Track rollers on our cleaning robot turn on fixed axles between two side plates, and these axles also hold the plates apart. There are eight on a robot, 2,400 a year.

Measured from the inner plate's inside face, the outer plate begins at 97 mm. Both plates have 8 mm locating holes, at least 2.5 mm deep, and let an M6 screw through from outside. The roller brings two bearings with 12 mm bores, at 3.7 to 11.7 and 85.3 to 93.3 mm; their inner rings stand still. The outer bearing is pressed in last, with the axle already in the roller. Loose bushes, 3.5 mm long with a 12.1 mm bore, fill the space next to each plate. The roller's bore between the bearings is 25 mm.

Crossing a gap, one axle may carry 235 N. The screw at the inner plate is tightened first, with the outer plate still off, and the axle must not spin. Water and grit get everywhere.

I turn the axle from 303 stainless bar: it stands in water, and it needs threads in both ends at 2,400 a year, which free-cutting steel makes easy.

Strength is no issue. Half of 235 N acts 7.7 mm from the plate, and on 12 mm with an M6 hole that gives about 6 MPa. The bearings set the diameter: 11.99 mm at both ends, so the rings slide on by hand.

The middle is 14 mm thick and begins 12 mm from each plate. That is 0.3 mm inside the bearings, so its shoulders never squeeze them.

Each end has a 7.97 mm spigot, 2 mm long, which locates the plate; the face round it sets the 97 mm. The M6 threads are 14 mm deep.

Two flats, 10 mm apart and 3 mm long, are milled at the outer end for a spanner. The 3.5 mm bush later covers them, so they take nothing from the bearing's seat.

CAD program (OpenSCAD, mm):

```openscad
// Roller axle.

$fn = 96;
eps = 0.01;

PITCH = 1;  // M6
BEARING_BORE = 12;
BEARING_W = 8;
TIGHT = 0.01;
EDGE = 0.5;
TRACK_X = 211.5;
TRACK_W = 90;
TRACK_IN = TRACK_X - TRACK_W / 2;
PLATE_T = 6;
RAIL_IN = 157;
OUTER_IN = 260;
RAIL_OUT = RAIL_IN + PLATE_T;
SPAN = OUTER_IN - RAIL_OUT;
SIDE_GAP = TRACK_IN - RAIL_OUT;
AXLE_D = 14;
// the spigots dowel the outer plate to the rail, which is the inner plate
SPIGOT_D = 8;
SPIGOT_L = 2;
SPIGOT_PLAY = 0.03;
POST_THREAD = 14;
POST_AF = 10;
AXLE_FLAT = 3;

ROLLER_SEAT = BEARING_W + 0.2;  // the bearings are pressed home on its floor, and the bushes leave them 0.4 of end play
AXLE_SEAT = SIDE_GAP + ROLLER_SEAT + 0.3;  // so the axle's shoulders stay clear of the inner rings

spigot = [SPIGOT_D - SPIGOT_PLAY, SPIGOT_L];
seat = [BEARING_BORE - TIGHT, AXLE_SEAT];
// z = 0 is the face that bears on the rail
AXLE_OUTSIDE = stepped([spigot, seat, [AXLE_D, SPAN - 2 * AXLE_SEAT], seat, spigot], start = -SPIGOT_L);

// Length of the first k steps.
function length_to(steps, k) = k == 0 ? 0 : steps[k - 1][1] + length_to(steps, k - 1);

// Chamfer of a step of diameter d beside one of diameter other.
function corner(d, other, edge) = d - other > 1 ? min(edge, (d - other) / 8) : 0;

// [radius, z] along the outside of a shaft of [diameter, length] steps, with its outer corners chamfered.
function stepped(steps, edge = EDGE, start = 0) = [
    for (k = [0 : len(steps) - 1])
        let (
            d = steps[k][0],
            before = k > 0 ? steps[k - 1][0] : 0,
            after = k + 1 < len(steps) ? steps[k + 1][0] : 0,
            low = corner(d, before, edge),
            high = corner(d, after, edge),
            z = start + length_to(steps, k),
            top = z + steps[k][1]
        )
        each concat(
            low > 0 ? [[d / 2 - low, z], [d / 2, z + low]] : [[d / 2, z]],
            high > 0 ? [[d / 2, top - high], [d / 2 - high, top]] : [[d / 2, top]]
        )
];

// A blind hole below z = 0: the thread's diameter to depth, then the core drill with its point.
module tapped(thread, depth) {
    core = thread - PITCH;
    drilled = depth + 3 * PITCH;
    rotate_extrude()
        polygon([
            [0, -drilled - 0.3 * core],
            [core / 2, -drilled],
            [core / 2, -depth],
            [thread / 2, -depth],
            [thread / 2, eps],
            [0, eps]
        ]);
}

// A round bar with M6 in both ends.
module tie_bar(outside, depth) {
    bottom = outside[0][1];
    top = outside[len(outside) - 1][1];
    difference() {
        rotate_extrude()
            polygon(concat([[0, bottom]], outside, [[0, top]]));
        translate([0, 0, top])
            tapped(6, depth);
        translate([0, 0, bottom])
            rotate([180, 0, 0])
                tapped(6, depth);
    }
}

difference() {
    tie_bar(AXLE_OUTSIDE, POST_THREAD);
    for (side = [-1, 1])
        translate([side * (POST_AF + 4) / 2, 0, SPAN])
            cube([4, AXLE_D, 2 * AXLE_FLAT], center = true);
}
```
